Cables leave a robot's lower arm and loop behind its elbow, where they must be held as the elbow swings. Positions are given behind and above the elbow axis; sideways from the centre plane.

- Mount: vertical rear face at 74 behind; M8 threads 380 and 465 up, 130 to the near side.
- Clamps, with cables running fore and aft: 54 mm bore at (470, 462) and (560, 355), M6 screws 66 apart; 42 mm bore at (430, 590) and (730, 575), screws 52 apart.
- Small box at (736, 364), M6 screws 52 apart.
- Way through: eight cables, 8 to 16 mm thick, of the elbow's four motors cross to the plate's inner side about 680 behind, from 345 to 430 up.
- Keep clear: a motor above, from 500 up, ending with its plug at 370 behind; a turret motor reaching 88 to the near side of centre, which the bracket swings past.
- Load: 8 kg, centred about 550 behind, doubled in starts and stops, any direction.
- 600 a year.

The cables must pass two motors, so a flat vertical plate fits best. Its inner face is 112 mm from the centre plane, 24 mm clear of the turret motor at rest.

The outline follows the upper motor. A neck 135 mm high runs back 10 mm below it, and the plate rises only from 395 mm, 25 mm behind the plug.

Sideways swings set the thickness. Load and plate, about 11.6 kg, doubled and 0.44 m from the mount, give 100 N m. In 9.53 mm plate the neck then bends at 49 MPa. That thickness also takes M6 threads directly, so the clamps need no nuts.

The same swing moves the tail about 17 mm sideways, which leaves 7 mm to the turret motor. On threads 130 mm from the centre plane the plate would have a gap of only 4 mm, 13 mm too little, and could strike the motor. The foot's holes are therefore at 150 mm, and the housing's designer is asked to move both M8 threads 20 mm outward to match; its rear face still has 12 mm of metal outside them there. The bracket would bolt to the threads at 130 mm just as well, so it must not be mounted until they have been moved.

The foot is bent outward from the same 5052-H32 plate, at twice its thickness in radius, and takes both M8 screws. A window at the tail, 110 by 175 mm, lets the motors' cables through to their plugs. Laser cutting leaves only bending, tapping, powder coat and the foot's two holes: they start 5 mm from the bend, which would pull them out of round, so they are drilled after it.

The model, in build123d:

```python
"""Elbow bracket, drawn from the near side: x runs behind the elbow axis and y above it; z = 0 is the plate's inner face, and +z points to the near side."""

import math
from typing import NamedTuple
from build123d import *

RISE = 430  # elbow axis up to the forearm line, from which the heights of the foot's screws are measured
CLEAR = {3: 3.4, 4: 4.5, 5: 5.5, 6: 6.6, 8: 9, 10: 11, 12: 13.5, 16: 17.5}
CLINCH = {4: (5.4, 7.9, 2), 6: (8.7, 11, 4)}  # self-clinching nuts: hole, body, height
CLAMPS = {70: (94, 121, 93), 54: (66, 86, 66), 42: (52, 71, 58)}  # DIN 3015-1 groups 7, 6 and 5, by bore: distance of the screws, length, height


def polar(radius, angle):
    return radius * math.cos(math.radians(angle)), radius * math.sin(math.radians(angle))


def shifted(spots, *places):
    return [(a + x, b + y) for a, b in places for x, y in spots]


CASE_REAR = 74
ELBOW_PLATE_Y, ELBOW_FOOT_SCREWS = -112, [(-150, -50), (-150, 35)]  # the bracket swings past the turret motor, 24 clear at rest, as its tail sways 17; the housing's threads move out to suit


def outline(points):
    """A face through corners (x, y); a third number rounds the corner, a negative one chamfers it."""
    edges, ends = [], []
    for before, corner, after in zip(points[-1:] + points[:-1], points, points[1:] + points[:1]):
        here, size = Vector(corner[:2]), corner[2] if len(corner) > 2 else 0
        back, on = ((Vector(p[:2]) - here).normalized() for p in (before, after))
        half = math.radians(back.get_angle(on)) / 2
        reach = size / math.tan(half) if size > 0 else -size
        ends.append((here + back * reach, here + on * reach))
        if size > 0:
            edges.append(Edge.make_three_point_arc(ends[-1][0], here + (back + on).normalized() * (size / math.sin(half) - size), ends[-1][1]))
        elif size < 0:
            edges.append(Edge.make_line(*ends[-1]))
    edges += [Edge.make_line(a[1], b[0]) for a, b in zip(ends, ends[1:] + ends[:1]) if (a[1] - b[0]).length > 1e-6]
    shape = Face(Wire(edges))
    return shape if shape.normal_at().Z > 0 else -shape


def box(x0, x1, y0, y1, corner=0):
    return [(x0, y0, corner), (x1, y0, corner), (x1, y1, corner), (x0, y1, corner)]


def disc(radius, x=0, y=0):
    return Pos(x, y) * Face(Wire.make_circle(radius))


class Panel(NamedTuple):
    """A face of a sheet piece: corners anticlockwise, cut holes (x, y, d), windows, flanges, tapped holes (x, y, size) and clinch nuts (x, y, size, 1 on top or -1 below)."""
    corners: list
    holes: list = ()
    windows: list = ()
    flanges: list = ()
    taps: list = ()
    nuts: list = ()

    @property
    def cut_holes(self):
        return [*self.holes, *((x, y, CLINCH[size][0]) for x, y, size, _ in self.nuts)]


class Flange(NamedTuple):
    """A panel bent from the edge a to b, up (90) or down (-90); its x runs from b to a and its y away from the bend."""
    a: tuple
    b: tuple
    angle: float
    panel: Panel


def bend_radius(thick):
    return round(thick * (2 if thick > 6 else 1.25), 1)


def flange_plane(on, flange, thick):
    """The axis of a flange's bend, and the flange's own plane."""
    along = on.from_local_coords(flange.a) - on.from_local_coords(flange.b)
    level = Plane(on.from_local_coords(flange.b), along, on.z_dir)
    axis = Axis(level.origin + on.z_dir * (thick + bend_radius(thick) if flange.angle > 0 else -bend_radius(thick)), along * math.copysign(1, flange.angle))
    turn = lambda v: v.rotate(Axis((0, 0, 0), axis.direction), abs(flange.angle))
    return level, axis, Plane(axis.position + turn(level.origin - axis.position), along, turn(on.z_dir))


def fold(panel, thick, on=Plane.XY):
    """Builds a sheet piece, panel by panel."""
    cuts = [disc(d / 2, x, y) for x, y, d in (*panel.cut_holes, *panel.taps)] + [outline(w) for w in panel.windows]
    extrude(on * Face(outline(panel.corners).outer_wire(), [c.outer_wire() for c in cuts]), thick, dir=on.z_dir)
    for flange in panel.flanges:
        level, axis, bent = flange_plane(on, flange, thick)
        revolve(level.location * Plane.XZ.location * outline(box(0, math.dist(flange.a, flange.b), 0, thick)), axis, abs(flange.angle))
        fold(flange.panel, thick, bent)


def sized(spots, *sizes):
    return [(x, y, *sizes) for x, y in spots]


def clamp_screws(clamps):
    """A clamp: x, y, bore, and the angle of its cable."""
    return [(x + dx, y + dy) for x, y, bore, angle in clamps for dx, dy in (polar(CLAMPS[bore][0] / 2, angle + s) for s in (-90, 90))]


def lip(long, high, corner=3, **cuts):
    return Panel([(0, 0), (long, 0), (long, high, corner), (0, high, corner)], **cuts)


PLATE = 9.53


def setback(thick):
    return thick + bend_radius(thick)


ELBOW_CLAMPS = [(470, 462, 54, 0), (560, 355, 54, 0), (430, 590, 42, 0), (730, 575, 42, 0)]
TAIL_BOX_AT = (736, 364)
TAIL_BOX_SCREWS = [(0, -26), (0, 26)]
ELBOW_FOOT = (CASE_REAR + setback(PLATE), RISE - 75, RISE + 60)
ELBOW_BRACKET = Panel([ELBOW_FOOT[:2], (420, ELBOW_FOOT[1], 30), (520, 300, 15), (745, 300, 30), (765, 612, 12), (449, 612, 6), (449, 660, 6), (395, 660, 6),
                       (395, ELBOW_FOOT[2], 15), ELBOW_FOOT[::2]],
                      windows=[box(615, 725, 335, 510, 30), box(405, 439, 630, 650, 3)], taps=sized(clamp_screws(ELBOW_CLAMPS) + shifted(TAIL_BOX_SCREWS, TAIL_BOX_AT), 6),
                      flanges=[Flange(ELBOW_FOOT[::2], ELBOW_FOOT[:2], 90, lip(ELBOW_FOOT[2] - ELBOW_FOOT[1], 41, 8,
                                      holes=[(RISE + z - ELBOW_FOOT[1], ELBOW_PLATE_Y - setback(PLATE) - y, CLEAR[8]) for y, z in ELBOW_FOOT_SCREWS]))])
panel = ELBOW_BRACKET
thick = PLATE

with BuildPart() as p:
    fold(panel, thick)

result = p.part
```
